- A worn lifting machine trails two oil pipes and a cable. This part must pass a pull on them into the waist beam, so that the fittings above stay unloaded.
- Datum: the beam's flat rear face, on the middle line; x rearward, y sideways.
- The beam can be tapped at the height of the part, and its wall there is 10.9 thick.
- Pipes: 16 diameter, upright, at x = 89, y = ±18. Cable: 7.8 diameter, at x = 89, y = 0.
- A separate cap, 80 wide, closes on all three from the rear.
- Load: 600 N in any direction on one of the couplings, in which the pipes end and from which hoses trail. Their tips lie at x = 207, up to 144 below the part's middle. A wearer cannot stand against more.
- A cover begins at x = 22; its opening is 100 wide.
- Five a year; it can be touched by hand.

The clamp stands 89 mm behind the beam, so this is a short cantilever, but the pull on a coupling has a longer lever. I mill it from 7075-T6, 16 high, with all its shape in one outline.

A foot 112 wide and 10 thick spreads the load to two M6 screws, 94 apart. A stem 24 wide runs back through the cover's opening to a jaw 80 wide and 17 thick. If the bracket takes all of it, the worst pull on a coupling, 197 behind the stem's root and 144 below, gives 600 × 244 = 146 N·m there, or 143 MPa on the 24 × 16 section. Each half of the foot passes on half of it in torsion, at about 195 MPa in shear. This alloy yields at about 500 MPa, and at 290 in shear, so it bears both. Inside corners have a 9 mm radius, which suits the cutter and spares the root.

The screws do not hold that tilt. They stand in one row, 8 from the foot's edges, and 600 × 257 = 154 N·m about an edge asks 9.6 kN of each, about all that an M6 of class 8.8 is tightened to. With nothing else to take the pull, the foot lifts, and the pipes carry bending up to the fittings, which should have none. So I add a sling of 25 mm webbing, 300 long from the stem to its tie. Before the machine is worn, it goes round the stem, its two ends pass outside the pipes and couplings, one on each side, and it is tied to both hoses and the cable beyond the couplings. If it ran under the couplings, a pull from the rear would press it against them. Their tips lie up to 244 from the stem, so the sling must be 300 shorter than each hose is from its coupling to the tie, and than the cable is from the jaw to the tie: 600 of each is left above the tie. Then it draws tight first, whichever way the pull goes. It pulls at most 72 behind the beam: 600 × 62 = 37 N·m at the root, or 36 MPa, and under 3 kN on each screw. I ask the tether's designer to make both hoses and the cable 300 longer, so that they have this slack and still reach their plug on the floor. Whatever catches on the slack itself, above the tie, still pulls on a coupling; that risk stays.

The jaw ends in the plane of the pipe axes, with half-round seats of 16 for the pipes. The cable's seat is 7.5, so its 7.8 sheath is squeezed. Two M6 threads, 66 apart, take the cap's screws outside the pipes. Tumbling takes off the sharp edges.

The part in build123d (millimetres):

```python
"""Tether bracket. The origin lies on the hip axis, on the middle line, with x forward and z up: the beam's rear face is at x = -265, and the part's middle at z = 30."""

from types import SimpleNamespace as Sizes
from build123d import *

YAW_X = -225
SWIVEL_CHEEK = 40
MANIFOLD_X = -263
MANIFOLD_REAR = 20
TETHER_Y = 18
CLAMP = Sizes(face=YAW_X - SWIVEL_CHEEK, z=30, half=8, foot=10, bolts=47, screws=33, cap=14, jaw=17, cable=7.5)  # takes a pull on the tether into the waist beam
X = Vector(1, 0, 0)
Z = Vector(0, 0, 1)
CUT = Mode.SUBTRACT
STANDING = (Align.CENTER, Align.CENTER, Align.MIN)


def outline(*corners):
    """A polygon; a third number rounds that corner."""
    with BuildSketch() as s:
        with BuildLine():
            Polyline(*[c[:2] for c in corners], close=True)
        make_face()
        for c in corners:
            if len(c) > 2:
                fillet(s.vertices().sort_by_distance((*c[:2], 0))[0], c[2])
    return s.sketch


def discs(d, *centres):
    with BuildSketch() as s:
        with Locations(*(centres or [(0, 0)])):
            Circle(d / 2)
    return s.sketch


def along_z(sketch, a, b, mode=Mode.ADD):
    """Extrudes a sketch in (x, y)."""
    extrude(Plane.XY.offset(a) * sketch, b - a, dir=Z, mode=mode)


def holes(mouths, way, d, depth, lead=0):
    with Locations(*[Plane(tuple(at), z_dir=way) for at in mouths]):
        Cylinder(d / 2, depth, align=STANDING, mode=CUT)
        if lead:
            Cone(d / 2 + lead, d / 2, lead, align=STANDING, mode=CUT)


PIPE = Sizes(d=16, wall=2.5, radius=32, legs=(25, 128, 40), turns=(90, -62))  # E355: it yields at 110 N m, 600 N on a coupling, which is more than the wearer can stand against
PIPE_X = MANIFOLD_X - MANIFOLD_REAR - 14 - PIPE.legs[0] - PIPE.radius


def clamp_seats():
    return discs(PIPE.d, *[(PIPE_X, k * TETHER_Y) for k in (-1, 1)]) + discs(CLAMP.cable, (PIPE_X, 0))


# A sling round the stem, between foot and jaw, takes the pull of the hoses and the cable.
half = [(CLAMP.face, CLAMP.bolts + 9), (CLAMP.face - CLAMP.foot, CLAMP.bolts + 9, 2), (CLAMP.face - CLAMP.foot, 12, 9), (PIPE_X + CLAMP.jaw, 12, 9), (PIPE_X + CLAMP.jaw, CLAMP.screws + 7, 2), (PIPE_X, CLAMP.screws + 7)]
with BuildPart() as p:
    along_z(outline(*half, *[(x, -y, *r) for x, y, *r in half[::-1]]) - clamp_seats(), CLAMP.z - CLAMP.half, CLAMP.z + CLAMP.half)
    holes([(CLAMP.face, k * CLAMP.bolts, CLAMP.z) for k in (-1, 1)], -X, 6.6, CLAMP.foot)
    holes([(PIPE_X, k * CLAMP.screws, CLAMP.z) for k in (-1, 1)], X, 6, CLAMP.jaw)

result = p.part
```
